Bearing housing for a robot's turning head. Heights are from its underside; the neck axis is the centre. 50 a year.

- Two 6802 bearings, 15 × 24 × 5, undersides at 0 and 11.5, outer rings fixed.
- Spindle: 15 mm, with a 17.5 shoulder at 16.5. Its stop bar, 6 wide and 31 long, turns with its underside at 17; the flange above is at 19.5. The head must stop 65° either side of the bar's middle position, along y.
- Frame: two nylon legs, inner faces at x ±14, tops at 8, 39 mm long in y. M3 screws come through them at y ±14, height 4. The housing must slide 0.5 mm each way along y before it is locked.
- Opening in the cover above: 36.4 across.
- Loads: 50 N down, 2 N m tilting, 2.2 N m on the stops.

Two bearings must line up and stay tight, which sintered nylon won't hold, so this is turned aluminium. Both 23.99 mm seats are cut in one chucking, with a 22 mm bore between them that leaves a shoulder for each ring. The tilting load gives 2/0.0115 = 174 N a bearing.

The body is 35 mm across, which passes the cover with room to slide. Below height 8 it is milled to 27.6 mm between two flats, to go between the legs, and the steps above the flats stand on them and take the 50 N. Flats of 28 mm would leave no play: the legs are also 28 mm apart, and a sintered gap that comes out small would grip the housing and keep it from sliding. So the flats leave 0.2 a side, and the screws draw the legs in. At y 14 a 35 mm round has no metal left at the flats, so the foot widens to 44 mm to hold the M3 threads, 7.5 deep.

Two ribs on top, 2.4 high, have flanks set for 65°. The bar meets both at once, about 14 mm out: 2.2/0.028 = 79 N each. The ribs end 0.6 mm under the flange.

The part in OpenSCAD (millimetres):

```openscad
// Neck tower. Housing of both neck bearings; z = 0 is its underside. The spindle's stop bar meets the two ribs on its top.

$fn = 96;

eps = 0.01;
LEAD_IN = 0.4;
FAR = 200;  // reach of cutting bodies
TAP_DRILL = 2.5;  // M3
TAP_RUN_OUT = 1.5;
LEG_X = [14, 17.6];
TOWER_FLAT_X = LEG_X[0] - 0.2;  // play to slide between the sintered legs; the screws draw them in
HEAD_STOP = 65;
GEAR_W = 6;
GEAR_Z = 155;
GEAR_HUB_H = 2.5;
BEARING_W = 5;
BEARING_SEAT = 23.99;  // 24 M7
BEARING_GAP = 6.5;
LOWER_BEARING_Z = GEAR_Z + GEAR_W + GEAR_HUB_H;
UPPER_BEARING_Z = LOWER_BEARING_Z + BEARING_W + BEARING_GAP;
SPINDLE_SEAT_Z = UPPER_BEARING_Z + BEARING_W;
TOWER_D = 35;
TOWER_SHOULDER = 22;
TOWER_TOP = 182.4;
TOWER_FOOT_D = 44;  // its two flats lie between the frame's legs, and their steps stand on them
TOWER_FOOT_H = 7.5;
TOWER_FLAT_H = 8;
TOWER_SCREW_Y = 14;
TOWER_THREAD = 7.5;
TOWER_SCREW_Z = LOWER_BEARING_Z + TOWER_FLAT_H / 2;
STOP_BAR_W = 6;
STOP_RIB_X = STOP_BAR_W / 2 / cos(HEAD_STOP);  // where a rib's two flanks would meet

top = TOWER_TOP - LOWER_BEARING_Z;
seat = SPINDLE_SEAT_Z - LOWER_BEARING_Z;


module sector(radius, start, end) {
    polygon([
        [0, 0],
        radius * [cos(start), sin(start)],
        radius * [cos(end), sin(end)]
    ]);
}


module stop_ribs() {
    translate([0, 0, seat - eps])
        linear_extrude(top - seat + eps)
            intersection() {
                circle(d = TOWER_D);
                for (a = [0, 180])
                    rotate(a)
                        translate([STOP_RIB_X, 0])
                            sector(TOWER_D, HEAD_STOP - 90, 90 - HEAD_STOP);
            }
}


// shoulder between the two bearing seats, each with its lead-in
module bore() {
    r = BEARING_SEAT / 2;
    rotate_extrude()
        polygon([
            [0, -eps],
            [r + LEAD_IN + eps, -eps],
            [r, LEAD_IN],
            [r, BEARING_W],
            [TOWER_SHOULDER / 2, BEARING_W],
            [TOWER_SHOULDER / 2, seat - BEARING_W],
            [r, seat - BEARING_W],
            [r, seat - LEAD_IN],
            [r + LEAD_IN, seat],
            [r + LEAD_IN, top + eps],
            [0, top + eps]
        ]);
}


module screw_hole() {
    translate([0, 0, -eps])
        cylinder(r = 1.5, h = TOWER_THREAD + eps);  // M3
    cylinder(d = TAP_DRILL, h = TOWER_THREAD + TAP_RUN_OUT);
}


difference() {
    union() {
        cylinder(d = TOWER_D, h = seat);
        cylinder(d = TOWER_FOOT_D, h = TOWER_FOOT_H);
        stop_ribs();
    }
    for (side = [0, 1])
        mirror([side, 0, 0])
            translate([TOWER_FLAT_X, -FAR, -eps])
                cube([FAR, 2 * FAR, TOWER_FLAT_H + eps]);
    bore();
    for (side = [1, -1], y = [-TOWER_SCREW_Y, TOWER_SCREW_Y])
        translate([side * TOWER_FLAT_X, y, TOWER_SCREW_Z - LOWER_BEARING_Z])
            rotate([0, -90 * side, 0])
                screw_hole();
}
```
